- A toy drone holds its height by air pressure. This part keeps rotor wash off the pressure sensor while slow pressure changes still get through.
- Datum: the circuit board's top face, at the sensor's centre.
- Above: a round plastic collar on the drone's cover, 5 mm outside and 3.2 mm inside, with its flat end 2 mm above the board. The sensor lies within the collar's bore.
- The cover comes off for repairs. The part must leave with it and seal again when it is refitted.
- The sensor's port must stay open, with nothing sticky on it.
- Load: only the squeeze between collar and board.
- Quantity: 60,000 a year.

Air must pass slowly, so the material is open-cell foam. It comes as self-adhesive strip and is cut on a steel-rule die.

The pad is 3 mm thick in a 2 mm gap. The collar squeezes it by a third, which closes the path along the board all round the sensor and takes up small errors in height. Over the port, inside the collar's bore, the foam is not pressed by the collar and stays more open.

It is 5.6 mm square, so it stands 0.3 mm past the collar on each side and tolerates being stuck on slightly off centre. The corners have a 1 mm radius. Only the upper face is adhesive: the pad lifts off with the cover, and no glue reaches the port.

The part in CadQuery (millimetres):

```python
"""Barometer foam."""

import cadquery as cq

FOAM_W = 5.6
FOAM_T = 3
FOAM_R = 1

result = (
    cq.Workplane("XY")
    .box(FOAM_W, FOAM_W, FOAM_T, centered=(True, True, False))
    .edges("|Z")
    .fillet(FOAM_R)
)
```
